Two angular contact bearings carry a milling spindle's nose. This piece keeps their outer rings apart.

- Bearings: 35 x 55 x 10 mm, 25° contact angle, back to back, preloaded with 240 N. The outer rings' inside shoulder is 49.5 mm.
- Seat: steel, bore 55 mm, shared by bearings and spacer. Pair and spacer may take up to 40 mm of length.
- The bearings' lines of contact should meet the axis at least 40 mm apart, for stiffness against 500 N sideways at the nose.
- A matching spacer between the inner rings is ground to suit this one, to a few thousandths.
- Clamped axially; greased; 25,000 rpm inside it.
- 300 a year.

Any error in this ring's length or parallelism goes straight into the bearings' preload. I turn it from 100Cr6, harden it and grind both faces. It is the steel of the bearing rings, so it grows with them and its faces don't bed in under the clamp.

The length sets the spread. Back to back, the contact lines meet the axis 10 + L + 45 × tan 25° apart, which is L + 31 mm. With 14 mm that gives 45 mm, above the 40 asked, and the set is 34 mm long.

The outside is 54.97 mm, so it slides into the bore with 0.03 mm of play; it needs no centring of its own. The bore is 49.5 mm, level with the rings' shoulders, which supports their full faces and keeps clear of the balls. A plain, even section without holes stays flat through hardening.

CAD program (CadQuery, mm):

```python
"""Outer spacer."""

import cadquery as cq

FRONT_OD = 55
FRONT_OUTER = 49.5
SPACER_L = 14
SLIP = 0.03

inner = FRONT_OUTER
outer = FRONT_OD - SLIP
length = SPACER_L

result = cq.Workplane("XY").circle(outer / 2).circle(inner / 2).extrude(length)
```
